Four of these hold a parcel-carrying hexacopter off the ground, so 200 are needed a year. The leg leans outward, 30° from vertical.

Measure along its axis from where it crosses the arm's axis. At the top, a clamping socket with a 14.2 mm bore holds it from 26 to 68 mm. At the bottom, it is glued into a rubber foot with a 14 mm bore, which is 20 mm deep and ends at 386 mm. The foot touches the ground at about 390 mm. One leg also carries a small sensor clamp with a 14.2 mm bore at 217 mm.

In a hard landing the ground pushes up with 94 N, and the foot is free to slide outward. A parcel hangs 10 mm above the ground, and the leg may use up no more than 5 mm of that. It lives outdoors, and mass matters.

Sag decides this part, not strength. Of the 94 N, half acts across the leaning leg: 47 N on a lever of 322 mm from the ground to the socket's mouth.

The bores call for 14 mm outside diameter, which leaves the wall and the material. In drawn 7075 tube with a 1.2 mm wall, the end bends by 47 × 322³ / (3 × 71,700 × 997) = 7.3 mm. The vertical share is 3.7 mm, inside the 5 mm allowed. A 0.8 mm wall would sink 5.0 mm and use it all.

Stress at the socket is 15.1 N m / 142 mm³ = 106 MPa, far below what 7075-T6 yields at. The piece is a plain length of 360 mm, sawn square and anodised against weather. It has no holes, since both clamps grip by friction and the foot is glued. One leg weighs about 49 g.

CAD program (CadQuery, mm):

```python
"""Leg."""

import cadquery as cq

LEG_WALL = 1.2
LEG_D = 14
LEG_L = 360
LEG_START = 26

result = (
    cq.Workplane("YZ")
    .workplane(offset=LEG_START)
    .circle(LEG_D / 2)
    .circle(LEG_D / 2 - LEG_WALL)
    .extrude(LEG_L)
)
```
